- Carries a robot's mains and safety units on the side of its pedestal. Datum: middle of the back's outer face; x along, y outward, z up.
- Pedestal: M6 threads at x ±250, z ±118; its face is at y −10, behind 10 mm spacer sleeves.
- Units on the back, two M4 feet each (x, z, vertical spacing): −190, 65, 97; −50, 65, 82; 65 and 125, 65, 92; −190, −65, 97; −80, −65, 102; 215, −65, 112. The deepest stands 115 mm.
- Circuit board: four press-in standoffs, 4.2 mm holes, 148 × 88 about (95, −65).
- Earth stud: 6.5 mm hole at (−240, 0).
- Left end, x −320: six 29 mm barrels at y 42 and 106, z 85, −5 and −90; M4 at 26 above and below each.
- Right end, x 320: connector body 82 × 38 at y 65, z 95; M4 at z ±28 from it.
- A cover closes front, top and bottom: M4 at x ±302, z ±100, y 150.
- Contents about 4.5 kg; 100 boxes yearly.

Since the cover closes three faces, the box needs only a back, two ends and something for the cover to screw to. One laser-cut blank of hot-rolled, pickled DD11 with four bends gives all of that, and the large openings are cut while the sheet is flat. The threads are drilled and tapped after folding, before powder coating. Plugs keep the powder out of the threads and out of the holes for the standoffs and the earth stud, which must bite into bare metal to earth the box.

The sheet is 4 mm thick because the units screw straight into it. Cold-rolled DC01 is standard only up to 3 mm, hence the hot-rolled grade. An M4 thread gets 4 / 0.7 = 5.7 turns, so there are no nuts behind the back and the units are fitted from the front.

The box is 640 × 280 × 150 mm. The deepest unit leaves 150 − 4 − 115 = 31 mm in front of it for wiring. The ends turn inward as 28 mm lips, which carry the cover's threads and stiffen the free edges. Panel holes are 30 mm for the 29 mm barrels, and the connector opening is 84 × 40 mm, 1 mm clear all round.

The part in build123d (millimetres):

```python
"""Supply box."""

import math
from functools import cache
from build123d import *

UP = (0, 0, 1)
RIGHT = (1, 0, 0)
LEFT = (-1, 0, 0)
BACK = (0, 1, 0)
FRONT = (0, -1, 0)
CUT = Mode.SUBTRACT


def pm(half, middle=0):
    return [middle - half, middle + half]


def around(centres, pattern):
    return [(x + dx, y + dy) for x, y in centres for dx, dy in pattern]


def pairs(xs, ys):
    return [(x, y) for x in xs for y in ys]


CLEARANCE = {3: 3.4, 4: 4.5, 5: 5.5, 6: 6.6, 8: 9, 10: 11, 12: 13.5, 16: 17.5}
STUD_HOLE = 6.5
BOARD_HOLES = pairs(pm(74), pm(44))
BOX_L = 640
BOX_H = 280
BOX_D = 150
BOX_T = 4
BOX_LIP = 28
BOX_SCREWS, LID_SCREWS = pairs(pm(250), pm(118)), pairs(pm(302), pm(100))
MAINS_ROW, CONTROL_ROW = 65, -65
RELAY_BOARD_AT = (95, CONTROL_ROW)
BOX_EARTH = (-240, 0)
MODULES = {  # width, length and height of each unit that stands on two feet
    "Circuit breaker": (54, 85, 70), "Mains filter": (120, 70, 55), "Contactor": (45, 80, 85), "Power supply": (160, 90, 35),
    "Control breaker": (36, 85, 70), "Safety relay": (45, 100, 115),
    "Drive controller": (240, 260, 185), "Braking resistor": (70, 180, 65), "Balance regulator": (40, 50, 70),
    "Valve island": (50, 130, 65), "Vacuum ejector": (15, 60, 55), "Arm junction": (54, 70, 70), "Tool air outlet": (54, 50, 22)}
BOX_MODULES = [("Circuit breaker", -190, MAINS_ROW), ("Mains filter", -50, MAINS_ROW), ("Contactor", 65, MAINS_ROW), ("Contactor", 125, MAINS_ROW),
               ("Control breaker", -190, CONTROL_ROW), ("Power supply", -80, CONTROL_ROW), ("Safety relay", 215, CONTROL_ROW)]
PANEL_PARTS = {"Isolator": (42, 85), "Stop button": (106, 85), "Mains inlet": (42, -5), "Press socket": (106, -5), "Fence socket": (42, -90), "Pendant socket": (106, -90)}
PANEL_HOLE, PANEL_PART_SCREWS = 30, pm(26)
OUTLET_AT, OUTLET_HOLE, OUTLET_SCREWS = (65, 95), (84, 40), pm(28)


def at(points, way=UP):
    """Places whose z axis points the given way."""
    return [Plane(origin=p, x_dir=BACK if way[0] else RIGHT, z_dir=way).location for p in points]


def on_y(points, y, way):
    return at([(x, y, z) for x, z in points], way)


def on_x(points, x, way):
    return at([(x, y, z) for y, z in points], way)


def drill(places, d, depth):
    with Locations(*places):
        Hole(d / 2, depth)


def clear(places, m, depth):
    drill(places, CLEARANCE[m], depth)


def tap(places, m, depth):
    """A thread through a wall, drawn at its major diameter."""
    drill(places, m, depth)


def outline(points):
    """A closed outline; a third number rounds that corner."""
    corners = []
    for k, p in enumerate(points):
        here, before, after = (Vector(*q[:2]) for q in (p, points[k - 1], points[(k + 1) % len(points)]))
        if len(p) < 3 or not p[2]:
            corners.append((here, None, here))
            continue
        a, b = (before - here).normalized(), (after - here).normalized()
        half = math.radians(a.get_angle(b)) / 2
        run = p[2] / math.tan(half)
        corners.append((here + a * run, here + (a + b).normalized() * (p[2] / math.sin(half) - p[2]), here + b * run))
    if sum(p[0] * q[1] - q[0] * p[1] for p, q in zip(points, [*points[1:], points[0]])) < 0:
        corners = [c[::-1] for c in corners[::-1]]
    edges = []
    for (start, crown, end), following in zip(corners, corners[1:] + corners[:1]):
        if crown is not None:
            edges.append(Edge.make_three_point_arc(start, crown, end))
        if (following[0] - end).length > 1e-6:
            edges.append(Edge.make_line(end, following[0]))
    return Face(Wire(edges))


def beside(points, distance):
    """The open line moved to its left; rounded corners keep their centres."""
    flat = [Vector(*p[:2]) for p in points]
    ways = [(b - a).normalized() for a, b in zip(flat, flat[1:])]
    out = []
    for p, here, a, b in zip(points, flat, ways[:1] + ways, ways + ways[-1:]):
        shift = Vector(-a.Y - b.Y, a.X + b.X) * (distance / (1 + a.dot(b)))
        radius = p[2] - math.copysign(1, a.cross(b).Z) * distance if len(p) > 2 else 0
        out.append((here.X + shift.X, here.Y + shift.Y, radius))
    return out


def folded(points, t):
    """The section of a bent sheet: the points are one face with its radii, and the metal lies to their left."""
    return outline(beside(points, 0) + beside(points, t)[::-1])


def rounded(x, y, r):
    return outline([(x[0], y[0], r), (x[1], y[0], r), (x[1], y[1], r), (x[0], y[1], r)])


def slab(section, axis, span, mode=Mode.ADD):
    """Extrudes a section along x (drawn in y, z), y (drawn in x, z) or z (drawn in x, y)."""
    plane = {"x": Plane.YZ.offset(span[0]), "y": Plane.XZ.offset(-span[1]), "z": Plane.XY.offset(span[0])}[axis]
    extrude(plane * section, amount=span[1] - span[0], dir=plane.z_dir, mode=mode)


def across(pattern):
    return [(y, x) for x, y in pattern]


def feet(name, centre, turned_round=False):
    """The two fixing holes of an electric or pneumatic unit."""
    pattern = pairs([0], pm(MODULES[name][1] / 2 + 6))
    return around([centre], across(pattern) if turned_round else pattern)


@cache
def make_supply_box():
    half, r = BOX_L / 2, 2 * BOX_T
    with BuildPart() as part:
        slab(folded([(BOX_LIP - half, BOX_D), (-half, BOX_D, r), (-half, 0, r), (half, 0, r), (half, BOX_D, r), (half - BOX_LIP, BOX_D)], BOX_T), "z", pm(BOX_H / 2))
        clear(on_y(BOX_SCREWS, 0, FRONT), 6, BOX_T)
        drill(on_y(around([RELAY_BOARD_AT], BOARD_HOLES), 0, FRONT), 4.2, BOX_T)
        drill(on_y([BOX_EARTH], 0, FRONT), STUD_HOLE, BOX_T)
        drill(on_x(PANEL_PARTS.values(), -half, LEFT), PANEL_HOLE, BOX_T)
        slab(rounded(pm(OUTLET_HOLE[0] / 2, OUTLET_AT[0]), pm(OUTLET_HOLE[1] / 2, OUTLET_AT[1]), 3), "x", (half - BOX_T, half), CUT)
        tap(on_y([p for name, x, z in BOX_MODULES for p in feet(name, (x, z))], 0, FRONT) + on_y(LID_SCREWS, BOX_D, BACK), 4, BOX_T)
        tap(on_x(around(PANEL_PARTS.values(), pairs([0], PANEL_PART_SCREWS)), -half, LEFT) + on_x(around([OUTLET_AT], pairs([0], OUTLET_SCREWS)), half, RIGHT), 4, BOX_T)
    return part.part


result = make_supply_box()
```
